- Swings a robot's forearm through a push rod, from a drive at the shoulder.
- Datum: shoulder axis; w along it from the crank's middle plane, toward the lower arm.
- Drive: reducer output face, 280 mm across, at w = 25, coming from −w; 100 mm pilot, twelve M16 on 230 mm. The reducer's case, 328 mm across, begins at w = 10.
- Other side: a bearing ring, bore 280 mm, from w = 68 to 101, and beyond it a seal on the same diameter to w = 130. A V-ring on a 355 mm seat, from w = 60 to 66, closes the slot to the lower arm's hub.
- Push rod: a 50 mm pin 550 mm out, face at w = 25, rod's middle at w = 57. Worst steady pull is 19 kN, 15° off the crank's line.
- Stops: 50 mm buffers on the frame, 258 mm below the axis, faces 90 mm ahead and 47 mm behind it. The crank must meet them at 135.5° and −3.5° above the rearward level, with up to 43 kN.
- Setting: with the crank 8° above the rearward level, an 8 mm pin through the frame enters the hub from the drive side, 194 mm from the axis and 165° above that level.
- Room: the frame begins at w = −35. The lower arm begins at w = 35, but within 214 mm of the axis only at w = 68. Build 400 yearly.

Hub, arm and stops form one branching shape, so the crank is sand cast in ductile iron.

- **Hub:** 407 mm across at its widest and cupped on the drive side, so the reducer sinks into it. A 35 mm web takes the M16 threads.
- **Spigot:** a hollow 280 mm spigot on the other side carries bearing and seal. It is finished in line with the reducer's pilot, since both guide the same turning part.
- **Arm:** it tapers from about 215 mm at the hub to 120 mm at the pin's boss and is 42 mm thick, with recesses that leave a 22 mm web. The rod pulls 57 mm beside the middle plane, which bends the arm sideways: 18.4 kN × 57 mm / 20.8 cm³ = 50 MPa at the recess's outer end.
- **Stops:** two ribbed lugs reach 286 mm below the axis when they meet the buffers, past the buffers' centres. Their faces are set to the two end angles.

The pin's seat is bored 48 mm deep for a press fit.

The model, in CadQuery:

```python
"""Crank."""

import math
import cadquery as cq


def polar(radius, angle):
    return radius * math.cos(math.radians(angle)), radius * math.sin(math.radians(angle))


SHOULDER_OFFSET = 390
CRANK, TAIL_ANGLE = 550, 8
DRAFT = 1.5
SLOPE = math.tan(math.radians(DRAFT))
LEAD_IN = 1
CARRIER_PILOT = 100
CARRIER_CIRCLE = 230
CARRIER_BOLTS = 12
HUB_FLOOR = 75
HUB_FACE = 110
HUB_R, HUB_CUP_R = 202, 170
SUPPORT_BORE = 280
SUPPORT_WIDTH = 33
SUPPORT_W = -66
SUPPORT_SHOULDER = 298
SUPPORT_FIT = 0.04
SUPPORT_FLOAT = 1
GREASE_GROOVE, HUB_SEAL, V_RING, V_RING_SEAT = (338, 8), (320, 20), (355, 368), 6  # diameter and width, twice; bore and outside diameter
ZERO_PIN = 8
ZERO_R = 194
ZERO_ANGLE = 165
EYE_R = 60
HOST_WIDTH = 50
PIN_D = 50
PIN_DEPTH = 46
CRANK_W = -HUB_FACE - HOST_WIDTH / 2
NOSE_FRONT = -455
NOSE_BACK = -368
BUFFER = (50, 25)
OVERRUN = 1.5
RISES = (-126, 10)  # the forearm's range, in degrees above level: OVERRUN past each end, a lug on the crank's hub meets its buffer on the nose, the part of the frame that carries both buffers
CRANK_LUG = (36, 286, HOST_WIDTH / 2, 18)
GROOVE_W = SUPPORT_W + SUPPORT_WIDTH
HUB_SEAL_W = GROOVE_W + GREASE_GROOVE[1]
LINK_HALF = 21
WEB_HALF = 11
SPIGOT_FROM, SPIGOT_TO, SPIGOT_CUP_R = SUPPORT_W - SUPPORT_FLOAT - CRANK_W, HUB_SEAL_W + HUB_SEAL[1] + 2 - CRANK_W, 126  # the crank's seat for the support bearing and its seal
CRANK_STOPS = [(NOSE_FRONT, TAIL_ANGLE - RISES[0] + OVERRUN, -1, (95, -70)), (NOSE_BACK, TAIL_ANGLE - RISES[1] - OVERRUN, 1, (115, -100))]


def turned(profile, x=0):
    """A solid of revolution about a vertical axis at x, from its (radius, z) points."""
    return cq.Workplane("XZ", origin=(x, 0, 0)).polyline(profile).close().revolve(360, (0, 0, 0), (0, 1, 0))


def barrel(x, radius, low, high):
    """A boss on both sides of the parting."""
    widest = radius + SLOPE * max(high, -low)
    return turned([(0, low), (widest + SLOPE * low, low), (widest, 0), (widest - SLOPE * high, high), (0, high)], x)


def bore(x, d, mouth, end):
    """The tool for a bore with its lead-in at the mouth."""
    lead = math.copysign(LEAD_IN, end - mouth)
    return turned([(0, mouth), (d / 2 + LEAD_IN, mouth), (d / 2, mouth + lead), (d / 2, end), (0, end)], x)


def band(x0, x1, w0, w1):
    """The corners of a tapering strip along x."""
    return [(x0, -w0 / 2), (x1, -w1 / 2), (x1, w1 / 2), (x0, w0 / 2)]


def drafted(points, radius, height, edge):
    """A polygon with round corners, drawn up with draft, its top edge rounded."""
    sketch = cq.Sketch().polygon([*points, points[0]]).vertices().fillet(radius)
    return cq.Workplane("XY").placeSketch(sketch).extrude(height, taper=DRAFT).faces(">Z").edges().fillet(edge)


def stop_lug(sizes, nose, angle, way, tail):
    """A ribbed lug on a hub; tail: where its rib runs out."""
    thick, reach, half, rib = sizes
    root = 20 - HUB_CUP_R
    lug = drafted([(0, root), (0, -reach), (way * thick, -reach), (way * (thick + 12), root)][::way], 6, half, 3)
    web = drafted([(way * 6, root), (way * 6, 4 - reach), (way * thick, 4 - reach), (way * tail[0], tail[1])][::way], 6, rib, 3)
    return (
        lug.union(web)
        .mirror("XY", union=True)
        .translate((nose + way * BUFFER[1] + SHOULDER_OFFSET, 0, 0))
        .rotate((0, 0, 0), (0, 0, 1), -angle)
    )


half, back = HOST_WIDTH / 2, -HUB_FLOOR - CRANK_W

# the shank, with panels that leave it an I-section
crank = drafted(band(100, CRANK, 250, 100), 12, LINK_HALF, 6).mirror("XY", union=True)
panel = drafted(band(230, 470, 145, 65), 12, LINK_HALF + 1 - WEB_HALF, 4).translate((0, 0, -LINK_HALF - 1))
crank = crank.cut(panel).cut(panel.mirror("XY"))

# the hub, its stops and its spigot
crank = crank.union(barrel(0, HUB_R, -half, back))
for stop in CRANK_STOPS:
    crank = crank.union(stop_lug(CRANK_LUG, *stop))
for d, top in ((V_RING[0], back + V_RING_SEAT), (SUPPORT_SHOULDER, SPIGOT_FROM), (SUPPORT_BORE + SUPPORT_FIT, SPIGOT_TO)):
    crank = crank.union(cq.Workplane("XY", origin=(0, 0, back)).circle(d / 2).extrude(top - back))
rim = SPIGOT_TO + 10
crank = crank.cut(turned([(0, back), (SPIGOT_CUP_R, back), (SPIGOT_CUP_R + SLOPE * (rim - back), rim), (0, rim)]))
rim = -half - 1
crank = crank.cut(turned([(0, half), (HUB_CUP_R, half), (HUB_CUP_R + SLOPE * (half - rim), rim), (0, rim)]))

# the eye
crank = crank.union(barrel(CRANK, EYE_R - 3, half - PIN_DEPTH - 2, half))

crank = crank.faces(">Z").edges(cq.selectors.RadiusNthSelector(-1)).chamfer(LEAD_IN)

# carrier pilot and bolts
crank = crank.cut(bore(0, CARRIER_PILOT, half, back + 2))
crank = crank.cut(
    cq.Workplane("XY", origin=(0, 0, half))
    .polarArray(CARRIER_CIRCLE / 2, 0, 360, CARRIER_BOLTS)
    .circle(16 / 2)
    .extrude(back + 2 - half)
)

# pin seat
crank = crank.cut(bore(CRANK, PIN_D, half, half - PIN_DEPTH - 4))

# the holes by which the casting is screwed to the machine's table
crank = crank.cut(
    cq.Workplane("XY", origin=(0, 0, -WEB_HALF - 2))
    .pushPoints([(270, -35), (270, 35), (430, 0)])
    .circle(6.5 / 2)
    .extrude(2 * WEB_HALF + 4)
)
crank = crank.cut(
    cq.Workplane("XY", origin=(0, 0, -half))
    .pushPoints([polar(186, 140), polar(186, 220)])
    .circle(6.5 / 2)
    .extrude(half + back + 2)
)

# zero pin hole
crank = crank.cut(
    cq.Workplane("XY", origin=(0, 0, -half))
    .pushPoints([polar(ZERO_R, ZERO_ANGLE - TAIL_ANGLE)])
    .circle(ZERO_PIN / 2)
    .extrude(20)
)

result = crank
```
